One wheel design is to serve both the pan and the tilt of a camera head. Each is driven by a GT2 belt, 2 mm pitch and 6 mm wide.

- Pan has a 16-tooth motor pulley and needs a ratio of 4.5. Tilt has 20 teeth and needs 3.6.
- Shaft: 16.98 mm on pan and 16.95 on tilt, with a sunk flat for an M3 set screw, 3 mm from the wheel's outer end.
- The wheel is 15 mm long. Its inner end meets a bearing whose inner ring is about 20 mm in diameter; the outer ring must not be touched.
- The belt's middle runs 8.5 mm from the outer end.
- A home magnet, 4 mm in diameter, sits on radius 18.5, at 270° from the set screw. On tilt, a 3 mm stop pin sits on the same radius at 150°. Both angles run anticlockwise, seen from the inner end.
- Torque is 0.3 N m. Aim must repeat, so run-out matters.

Two go into each robot, 200 a year.

Both ratios lead to the same wheel: 16 x 4.5 = 72 teeth, and 20 x 3.6 = 72. Its pitch radius is 22.9 mm, so 0.3 N m loads the belt with 13 N.

At 200 a year I buy the teeth as GT2 pulley bar in 6061-T6, saw it, and turn the rest. The bar is held by its teeth while it is bored, so the 17.02 mm bore runs true to them.

The toothed part is 7 mm wide, for the 6 mm belt. On its outer side a hub, 30 mm across and 5 long, gives the set screw its thread. On the inner side a 20 mm boss, 3 long, meets the bearing's inner ring and keeps the teeth off the rest.

Holes of 4.03 mm for the magnet and 2.98 for the pressed pin go through the toothed disc, outside the hub. The pan wheel simply leaves the pin's hole empty.

The part in build123d (millimetres):

```python
"""Belt wheel."""

import math
from build123d import *

EDGE_BREAK = 0.3
GEAR_HUB_D, GEAR_HUB, GEAR_FACE, GEAR_BOSS_D, GEAR_BOSS, GEAR_BORE = 30, 5, 7, 20, 3, 17.02
GEAR_L = GEAR_HUB + GEAR_FACE + GEAR_BOSS
TIP_R = 7.9
TIP_Z = 3
MAGNET_SEAT = 4.03
MAGNET_R = 18.5
BELT_PITCH = 2
BELT_LAND = 0.254
BELT_GROOVE = (1.2, 0.75)
WHEEL_TEETH = 72
TILT_PIN_SEAT = 2.98
TILT_PIN_ANGLE = 150
UP = (Align.CENTER, Align.CENTER, Align.MIN)


def polar(radius, angle, centre=(0, 0)):
    return (centre[0] + radius * math.cos(math.radians(angle)), centre[1] + radius * math.sin(math.radians(angle)))


def rims(builder, d):
    """The edges at both mouths of the holes of that diameter."""
    return builder.edges().filter_by(GeomType.CIRCLE).filter_by(lambda edge: edge.is_closed and math.isclose(edge.radius, d / 2))


def pitch_radius(teeth):
    return teeth * BELT_PITCH / (2 * math.pi)


TIP_SEAT = Location((TIP_R, 0, TIP_Z), (0, 90, 0))


def pulley_outline(teeth):
    """GT2 grooves, the first one on +x."""
    tip, (width, depth) = pitch_radius(teeth) - BELT_LAND, BELT_GROOVE
    with BuildSketch() as outline:
        Circle(tip)
        with PolarLocations(tip, teeth):
            SlotOverall(2 * depth, width, mode=Mode.SUBTRACT)
    return outline.sketch


TILT_PIN_AT = polar(MAGNET_R, TILT_PIN_ANGLE)

teeth = pulley_outline(WHEEL_TEETH)
with BuildPart() as wheel:
    Cylinder(GEAR_HUB_D / 2, GEAR_HUB, align=UP)
    extrude(Pos(0, 0, GEAR_HUB) * teeth, GEAR_FACE, dir=(0, 0, 1))
    Cylinder(GEAR_BOSS_D / 2, GEAR_L, align=UP)
    Hole(GEAR_BORE / 2)
    chamfer(rims(wheel, GEAR_BORE), EDGE_BREAK)
    with Locations(TIP_SEAT):
        Cylinder(3 / 2, GEAR_HUB_D / 2, align=UP, mode=Mode.SUBTRACT)
    for at, d in (((0, -MAGNET_R), MAGNET_SEAT), (TILT_PIN_AT, TILT_PIN_SEAT)):  # for the home magnet and the tilt's stop pin
        with Locations(at):
            Hole(d / 2)

result = wheel.part
```
